A mobile robot rests at the rear on two swivel casters. This part carries one of them from the corner of a steel wheel well.

Measured from the swivel axis, at the level of the caster's top face:
- Caster plate 77 x 67 x 3 mm, with four 8.5 mm holes at ±30 mm across and ±25 mm lengthwise, bolted from below.
- Well walls, 4 mm steel: one face 107 mm inboard, the other 105 mm ahead, joined by an inside radius of 40 mm. The front wall has a locating slot 20.2 mm long, centred on the axis, and 10.2 mm high, from 0.1 mm below the caster's top face to 10.1 mm above it.
- Nothing else supports the part.
- Load: 1.1 kN upward, when an uneven floor puts the whole rear share on one caster. The wheel trails 38 mm and can point any way.
- Indoor floors, sometimes damp. 2,000 a year.

The caster hangs out from a corner, so the shelf is a plate held on two edges. I cut it by laser from 10 mm S355, tap it, and weld it to both walls before powder coating.

The worst case has the wheel trailing away from the front wall: 1.1 kN at 105 + 38 = 143 mm gives 157 Nm. If only the 109 mm of straight front edge carried it, the stress in the shelf would be 157,000 / (109 x 10²/6) = 87 MPa, well under the yield of 355. The 4 mm front wall could not take that moment alone: bent out of its plane over the same length, it would see up to 157,000 / (109 x 4²/6) = 540 MPa. So the side weld is essential, and must reach the free end of its edge. That end lies 110 mm behind the front wall and holds the moment with 157,000 / 110 = 1.4 kN, which the side wall takes easily in its own plane.

Ten millimetres also gives the M8 threads enough depth, so the caster is bolted on from below without nuts. The inner corner has the walls' 40 mm radius, so the plate sits tight in the bend. A 20 mm tab in the front wall's slot sets its place and height for welding. The free edges end 42 and 37 mm from the axis, just beyond the caster's plate, and the remaining corner is cut off at a slant.

The part in build123d (millimetres):

```python
"""Caster shelf."""

from build123d import *

CUT = Mode.SUBTRACT
PLATE = 4
TAB_L = 20
TAB_H = 3
WELL_X = 77
WELL_Y = 191
WELL_R = 40
CASTER_X = 188
CASTER_REAR = -300
CASTER_HOLES = [(x, y) for x in (-30, 30) for y in (-25, 25)]
PAD_T = 10


def outline(points):
    """A sketch through (u, v) or (u, v, corner radius)."""
    if sum(a[0] * b[1] - b[0] * a[1] for a, b in zip(points, [*points[1:], points[0]])) < 0:
        points = points[::-1]
    with BuildSketch() as sketch:
        Polygon(*[p[:2] for p in points], align=None)
        for p in points:
            if len(p) > 2 and p[2]:
                fillet(sketch.vertices().sort_by_distance((p[0], p[1], 0))[0], p[2])
    return sketch.sketch


def prism(points, plane, depth, mode=Mode.ADD):
    extrude(plane * outline(points), amount=depth, dir=plane.z_dir, mode=mode)


def oblong(u0, u1, v0, v1, r=0):
    return [(u0, v0, r), (u1, v0, r), (u1, v1, r), (u0, v1, r)]


def centred(w, h, r=0, at=(0, 0)):
    return oblong(at[0] - w / 2, at[0] + w / 2, at[1] - h / 2, at[1] + h / 2, r)


def rounds(d, points, plane, depth, mode=Mode.ADD):
    with BuildSketch(plane) as sketch:
        with Locations(*points):
            Circle(d / 2)
    extrude(sketch.sketch, amount=depth, dir=plane.z_dir, mode=mode)


def holes(d, points, plane, depth):
    rounds(d, points, plane, depth, CUT)


def level(z):
    """Sketch in x and y, depth along +z."""
    return Plane.XY.offset(z)


def tabs(middles, edge, way, plane, t, length=TAB_L):
    """They stand on a plate's edge at v = edge, toward +v or -v."""
    for u in middles:
        prism(centred(length, TAB_H, at=(u, edge + way * TAB_H / 2)), plane, t)


x, y = WELL_X + PLATE - CASTER_X, -WELL_Y - PLATE - CASTER_REAR
with BuildPart() as part:
    prism([(x, y, WELL_R), (x, -5), (-42, -37, 10), (42, -37, 10), (42, y)], level(0), PAD_T)
    tabs([0], y, 1, level(0), PAD_T)
    holes(8, CASTER_HOLES, level(0), PAD_T)

result = part.part
```
